A cable chain lies in a thin sheet tray behind a moving bridge. The tray is too soft to span the gap between the bridge's two uprights, so it needs support between them.

- Uprights: 140 mm wide, centres 720 mm apart. Each has two holes for M5, 35 mm either side of its centre, in one level line.
- Tray: its front wall stands 20 mm behind the uprights. It is held by M5 screws on the same line, 120 and 350 mm either side of the bridge's middle.
- Load: 5 kg of tray, chain and cables, spread evenly. The bridge stops at 10 m/s².
- Sag below 1 mm, so that the chain runs level.
- The tray's place sideways is set at assembly.
- One for each robot, 100 a year.

Screws come from the front and from the back, and the tray's place is set late. A 20 mm square extruded section with a slot in each side answers both: M5 slot nuts go anywhere along it, and no hole is drilled. It fills the 20 mm between uprights and tray exactly.

The bar is sawn to 860 mm, which is the full width over both uprights.

The free span between the inner screws is 650 mm. The section's second moment is about 7,200 mm⁴. Under 50 N the sag is 5 × 50 × 650³ / (384 × 69,000 × 7,200) = 0.36 mm. A stop at 10 m/s² loads it about as much again, but level, where the section is equally stiff.

6063-T6 is the usual alloy for such sections, and strength is no issue here.

CAD program (FreeCAD, mm):

```python
"""Tray strut."""

import FreeCAD as App
import Part
from FreeCAD import Vector

RAIL_X = 360
UPRIGHT_W = 140
STRUT = 20
STRUT_SLOT = (6.2, 1.8, 11, 6.5)
STRUT_BORE = 4.2
TRAY_L = 2 * RAIL_X + UPRIGHT_W

X_AXIS = Vector(1, 0, 0)

strut = Part.makeBox(TRAY_L, STRUT, STRUT, Vector(-TRAY_L / 2, -STRUT / 2, -STRUT / 2))
strut = strut.makeFillet(1.5, [e for e in strut.Edges if e.Length > TRAY_L - 1])

gap, lip, wide, deep = STRUT_SLOT
half = [(0, gap / 2), (-lip, gap / 2), (-lip, wide / 2), (-lip - 1.6, wide / 2), (-deep, 2.4)]
outline = half + [(x, -y) for x, y in reversed(half)]
points = [Vector(-TRAY_L / 2, STRUT / 2 + x, y) for x, y in outline]
slot = Part.Face(Part.makePolygon(points + points[:1])).extrude(Vector(TRAY_L, 0, 0))
slots = [slot.rotated(Vector(0, 0, 0), X_AXIS, angle) for angle in (0, 90, 180, 270)]

bore = Part.makeCylinder(STRUT_BORE / 2, TRAY_L, Vector(-TRAY_L / 2, 0, 0), X_AXIS)

for tool in slots + [bore]:
    strut = strut.cut(tool)

result = strut.removeSplitter()
Part.show(result)
```
